A die casting machine is closed by a hydraulic cylinder clamped together between two end pieces. This is its barrel.
- Piston: 120 mm in diameter and 70 mm long, with PTFE-faced seals and wear rings. Its stroke is 375 mm.
- Each end piece enters the barrel with a spigot 15 mm long, which carries an O-ring and also stops the piston.
- Four 20 mm stays on a 175 mm circle run alongside and press the end pieces onto the barrel.
- Pressure: 140 bar on either side of the piston, up to 80 shots an hour.
- Both oil ports are in the end pieces.
- 60 needed a year.

With ports and fixings in the end pieces, the barrel can stay a plain tube. I use cold-drawn S355 cylinder tube, which needs only facing, chamfering and honing.

The length follows from what is inside: 375 mm of stroke, 70 mm of piston and two 15 mm spigots, 475 mm in all. The end faces have to be square, since the stays clamp on them.

The outside is 150 mm. The stays leave a circle of 155 mm, so there is 2.5 mm of air to each. The 15 mm wall is thick for this bore, so its stress is highest at the inside: 14 x (75² + 60²) / (75² - 60²) = 64 MPa at 140 bar, low enough for a part that is loaded at every cycle.

Both ends of the bore have a 20 degree taper 4 mm long, to let in the O-rings and piston seals. A chamfer at 45 degrees would be too steep: its inner edge can cut them. The taper's own inner edge is rounded to a radius of 2 mm. The taper opens the mouth to 122.9 mm, more than the 122 mm of the free piston seals, and its rounding ends 0.7 mm short of the O-rings' grooves.

The part in CadQuery (millimetres):

```python
"""Closing barrel."""

import cadquery as cq

CROSS_STROKE = 375
CLOSE_BORE = 120
CLOSE_OD = 150
CLOSE_PISTON = 70
SPIGOT = 15
CLOSE_BARREL = CROSS_STROKE + CLOSE_PISTON + 2 * SPIGOT
LEAD_L = 4  # taper that lets the seals into the bore
LEAD_D = 122.9  # its mouth, for 20 degrees
LEAD_R = 2  # rounding of its inner edge

barrel = (
    cq.Workplane("XY")
    .circle(CLOSE_OD / 2)
    .circle(CLOSE_BORE / 2)
    .extrude(CLOSE_BARREL)
)
# both ends chamfered outside
barrel = barrel.edges(cq.selectors.RadiusNthSelector(-1)).chamfer(1)
# both ends of the bore tapered, and the tapers' inner edges rounded
for z, r0, r1 in (
    (0, LEAD_D / 2, CLOSE_BORE / 2),
    (CLOSE_BARREL - LEAD_L, CLOSE_BORE / 2, LEAD_D / 2),
):
    barrel = barrel.cut(cq.Solid.makeCone(r0, r1, LEAD_L, cq.Vector(0, 0, z)))
barrel = barrel.edges(cq.selectors.RadiusNthSelector(0)).fillet(LEAD_R)

result = barrel
```
